A lid on a small vehicle swings through 100 degrees on two arms, and each arm needs a bearing on its M4 hinge screw. The arm is 2 mm zinc-plated steel with a 6 mm hole. Its outer face runs 4 mm from the face of the fixed nut that the screw enters, and a washer of 9 mm outside diameter lies under the screw's head on the other side. The screw has to be fully tightened without gripping the arm. Lifting the vehicle by its lid puts about 22 N on each hinge; it works dry and unoiled, and 600 are wanted a year.

To let the screw be tight and the arm free, the screw must clamp the bush and not the arm. So the bush is a stepped sleeve: an 8 mm collar 3.9 mm long that sets the arm off the nut, and a 5.95 mm spigot 2.4 mm long that passes through the arm. The arm is 2 mm thick, which leaves it 0.4 mm of side play between collar and washer, and 0.05 mm in its hole.

It is turned from C360 brass bar, which cuts easily and runs dry against zinc-plated steel. The pressure is low: 22 N over 5.95 x 2 mm is about 2 MPa. The 4.1 mm bore fits closely on the M4 screw, and small chamfers at both ends help the arm on.

CAD program (CadQuery, mm):

```python
"""Hinge bush."""

import cadquery as cq

SHEET = 2
BAY_W = 130
WALL_IN = BAY_W / 2
CLINCH_H = 2
NECK_Y = 55
HINGE_BUSH_D, HINGE_COLLAR_D, HINGE_PLAY = 6, 8, 0.3


def turned(*points):
    """Half section of a turned piece, as (diameter, z)."""
    return cq.Workplane("XZ").polyline([(d / 2, z) for d, z in points]).close()


HINGE_COLLAR = WALL_IN - 2 * SHEET - CLINCH_H - NECK_Y
HINGE_BUSH = dict(steps=[(HINGE_COLLAR_D, HINGE_COLLAR - 0.1), (HINGE_BUSH_D - 0.05, SHEET + HINGE_PLAY + 0.1)], bore=4.1, edge=0.2)


def stepped(steps, bore, edge=0.3):
    """A turned sleeve from its steps (diameter, length), with a lead-in at both ends."""
    points, z = [(bore, 0), (steps[0][0] - 2 * edge, 0), (steps[0][0], edge)], 0
    for k, (d, length) in enumerate(steps):
        points += [(d, z)] * (k > 0) + [(d, z + length)]
        z += length
    points[-1:] = [(d, z - edge), (d - 2 * edge, z), (bore, z)]
    return turned(*points).revolve(360, (0, 0, 0), (0, 1, 0))


result = stepped(**HINGE_BUSH)
```
